- Turns a finger's hollow seat and keeps the seat from lifting out of its plate. Axis Z, gear's lower face at z 0.
- Seat: a tube 32 outside, 20 bore, lower end at z 6.5, with M2.5 threads on a 13 mm radius at 0°, 110° and 250°.
- Loose thrust washer: 32.4 bore, 37 outside, 1.5 thick, running against the plate's face at z 6.7.
- Pinion: module 0.8, 18 teeth, z 0 to 4.7, 24.8 from the axis. Seat-to-pinion ratio 44:18.
- One tooth must stand a quarter pitch (2.05°) counter-clockwise of the 0° screw, seen from above, so that the same gear suits both mirrored seats.
- A lead holder 17.4 across hangs through the middle.
- Loads: 2.2 N m at stall; 110 N upward when a finger is pulled off.
- 40 a year.

Torque, lift and running clearance all meet in this ring. At stall the teeth see 2.2 / 0.0176 = 125 N, about 80 MPa over a 5 mm face, so 7075 aluminium is strong enough and light.

A collar 32 across rises 1.5 above the teeth. The screws draw it hard onto the seat's end while the washer lies loose round it, so tightening them can't clamp the bearing; 0.2 of play remains. Above the collar a pilot of 19.94 enters the seat's bore and centres the teeth. Pilot, collar and bore are turned in one chucking, and the blank is then hobbed.

The bore is 18, which passes the lead holder with 0.3 all round. Three countersunk holes keep the screw heads inside the gear's lower face. Their uneven spacing lets the gear go on one way only, which secures the quarter-pitch offset.

The part in build123d (millimetres):

```python
"""Seat gear. Drawn with a tooth on +X, so the brief's 0° screw stands at -2.05° here, and the other two are turned with it."""

import math
from collections import namedtuple
from build123d import *

def polar(r, angle, centre=(0, 0)):
    return centre[0] + r * math.cos(math.radians(angle)), centre[1] + r * math.sin(math.radians(angle))


SWIVEL_M = 0.8
RING_TEETH = 44
RING_W = 5
BACKLASH = 0.1
SLIP = 0.03
LEAD_IN = 0.3
WASHER_T = 1.5
SEAT_JOURNAL = 32
SEAT_BORE = 20
LEDGE_D = 18
RING_PCR, RING_CLOCK = 13, 90 / RING_TEETH  # teeth a quarter pitch off the screws: one gear serves both seats
RING_ANGLES = (0, 110, 250)  # uneven: the gear fits its seat one way only
PITCH = {1.6: 0.35, 2: 0.4, 2.5: 0.45, 3: 0.5, 4: 0.7, 6: 1}
CLEAR = {2: 2.2, 2.5: 2.7, 3: 3.4, 6: 6.6}
UP = (0, 0, 1)
Bore = namedtuple("Bore", "at along d depth kind sink blind spare", defaults=("drill", 0, False, 0))


def sunk(at, along, d, depth):
    """Clearance hole for an ISO 10642 screw."""
    return Bore(at, along, CLEAR[d], depth, "drill", 2.24 * d)


def pilot_depth(hole):
    """A blind thread is drilled deeper by its spare pitches, a blind reamed hole by 0.6."""
    if not hole.blind:
        return hole.depth
    return hole.depth + (hole.spare * PITCH[hole.d] if hole.kind == "tap" else 0.6 if hole.kind == "ream" else 0)


def drill(holes):
    """Cuts holes into the piece that is being built."""
    for hole in holes:
        r = hole.d / 2
        points = [(0, 0), (hole.sink / 2, 0), (r, hole.sink / 2 - r)] if hole.sink else [(0, 0), (r, 0)]
        points.append((r, hole.depth))
        if hole.blind and hole.kind == "tap":
            core = r - PITCH[hole.d] / 2
            points += [(core, hole.depth), (core, pilot_depth(hole)), (0, pilot_depth(hole) + 0.6 * core)]
        elif hole.blind and hole.kind == "ream":
            points += [(r - 0.1, hole.depth), (r - 0.1, pilot_depth(hole)), (0, pilot_depth(hole))]
        else:
            points.append((0, hole.depth + (0.6 * r if hole.blind and hole.kind == "drill" else 0)))
        add(Plane(hole.at, z_dir=hole.along) * turned(points), mode=Mode.SUBTRACT)


def turned(profile):
    """A solid of revolution about Z from its (radius, z) corners."""
    with BuildPart() as p:
        with BuildSketch(Plane.XZ):
            Polygon(*profile, align=None)
        revolve(axis=Axis.Z)
    return p.part


def tooth_gap(module, teeth, backlash, shift, addendum=1.15):
    """The gap between the first two teeth, of which the first stands on +X. Involute, 20 degrees."""
    pitch, pressure = module * teeth / 2, math.radians(20)
    base, root, over = pitch * math.cos(pressure), pitch + (shift - 1.25) * module, pitch + (shift + addendum) * module
    involute = lambda a: math.tan(a) - a
    half = lambda r: math.degrees((math.pi / 2 - backlash + 2 * shift * math.tan(pressure)) / teeth + involute(pressure) - involute(math.acos(min(base / r, 1))))
    foot = base if base > root + 0.35 * module else root
    flank = lambda r, side: polar(r, 180 / teeth + side * (180 / teeth - half(r)))
    with BuildSketch() as s:
        with BuildLine():
            for side in (-1, 1):
                ThreePointArc(*[flank(r, side) for r in (foot, (foot + over) / 2, over)])
                if foot > root:
                    Line(flank(root, side), flank(foot, side))
            for r in (root, over):
                ThreePointArc(flank(r, -1), polar(r, 180 / teeth), flank(r, 1))
        make_face()
    return s.sketch


def gear(module, teeth, profile, z0, z1, shift=0):
    with BuildPart() as p:
        add(turned(profile))
        with BuildSketch(Plane.XY.offset(z0)):
            with PolarLocations(0, teeth):
                add(tooth_gap(module, teeth, BACKLASH, shift))
        extrude(amount=z1 - z0, mode=Mode.SUBTRACT)
    return p.part


RING_TIP, RING_PILOT, RING_COLLAR = SWIVEL_M * (RING_TEETH / 2 + 1), SEAT_BORE / 2 - SLIP, RING_W + WASHER_T  # the screws draw the collar onto the seat; the washer lies loose round it
RING_PROFILE = [(LEDGE_D / 2, 0), (RING_TIP - 2 * LEAD_IN, 0), (RING_TIP, 2 * LEAD_IN), (RING_TIP, RING_W), (SEAT_JOURNAL / 2, RING_W), (SEAT_JOURNAL / 2, RING_COLLAR), (RING_PILOT, RING_COLLAR),
                (RING_PILOT, RING_COLLAR + 2.8), (RING_PILOT - 0.2, RING_COLLAR + 3), (LEDGE_D / 2, RING_COLLAR + 3)]
RING_HOLES = [sunk((*polar(RING_PCR, a - RING_CLOCK), 0), UP, 2.5, RING_COLLAR) for a in RING_ANGLES]

with BuildPart() as p:
    add(gear(SWIVEL_M, RING_TEETH, RING_PROFILE, 0, RING_W))
    drill(RING_HOLES)

result = p.part
```
